The lid of an outdoor robot's hull has to keep out rain, mud and the hose. It comes off for repairs and must seal again. Design the seal: one a hull, 40 hulls a year.

Datum: the hull's middle. The hull's rim is a lip, 1132 x 626 mm outside and 32 wide: the outer 7 mm are the fold's rounding, the inner 25 are flat. It is folded from sheet and welded at the corners, so expect it to be up to 1 mm out of flat. The lid covers it.

The M6 screws stand
- at y = ±295, x = ±100, ±265, ±405 and ±545;
- at x = ±545, also y = 0 and ±200.

Round each screw lies a metal ring, 12 mm across and 2.5 high, which sets the gap between lip and lid. The seal must let the rings seat, and hold them while the lid comes down. Air goes up to 45 °C, with sun on the lid.

The gap is fixed at 2.5 mm and may open to 3.5 where the lip is low. A soft sheet must fill both without bowing the lid, so I take closed-cell EPDM sponge, 4 mm thick. It is squeezed by 1.5 mm, or 38%, and still by 0.5 mm at the worst place. Solid rubber would need far more force for that.

It is one closed frame with no joint to leak: 1130 x 624 outside and 31 mm wide, so it stays within the lip. Its outer 6 mm lie over the fold's rounding, where the squeeze fades out; the 25 mm on the flat do the sealing. For 40 a year it is laser cut; a die wouldn't pay.

The 22 holes are 11.5 mm, slightly under the rings' 12, so the sponge grips each ring in place. At the ends 5 mm of sponge is left between hole and inner edge, and more along the sides. The seal thus also runs inside the screws.

The model, in CadQuery:

```python
"""Hull gasket."""

import cadquery as cq

SIDES = ENDS = (-1, 1)
HULL_X = 566
HULL_Y = 313
HULL_LIP = 32
GASKET_T = 4
STOP_RING_D = 12
GASKET_HOLE = STOP_RING_D - 0.5
LIP_Y, LID_SCREW_X = 295, (-405, 405)
BAY_SIDE_SCREWS = [(x, s * LIP_Y) for x in (-100, 100) for s in SIDES]
BEARER_X = (240, 520)
BEARER_BOLT = 25
BEARER_BOLT_Y = (-LIP_Y, -200, 0, 200, LIP_Y)

OUTER_BOLT_X = BEARER_X[1] + BEARER_BOLT
BEARER_BOLTS = [(e * (x + BEARER_BOLT), y) for e in ENDS for x in BEARER_X for y in BEARER_BOLT_Y]
LID_SCREWS = [(x, s * LIP_Y) for x in LID_SCREW_X for s in SIDES]
RIM_SCREWS = [(x, y) for x, y in BEARER_BOLTS + LID_SCREWS + BAY_SIDE_SCREWS if abs(y) == LIP_Y or abs(x) == OUTER_BOLT_X]

opening = (
    cq.Workplane("XY")
    .rect(2 * (HULL_X - HULL_LIP), 2 * (HULL_Y - HULL_LIP))
    .extrude(GASKET_T)
    .edges("|Z")
    .fillet(5)
)

gasket = (
    cq.Workplane("XY")
    .rect(2 * HULL_X - 2, 2 * HULL_Y - 2)
    .extrude(GASKET_T)
    .edges("|Z")
    .fillet(5)
    .cut(opening)
    .faces(">Z")
    .workplane(origin=(0, 0, GASKET_T))
    .pushPoints(RIM_SCREWS)
    .hole(GASKET_HOLE)
)

result = gasket
```
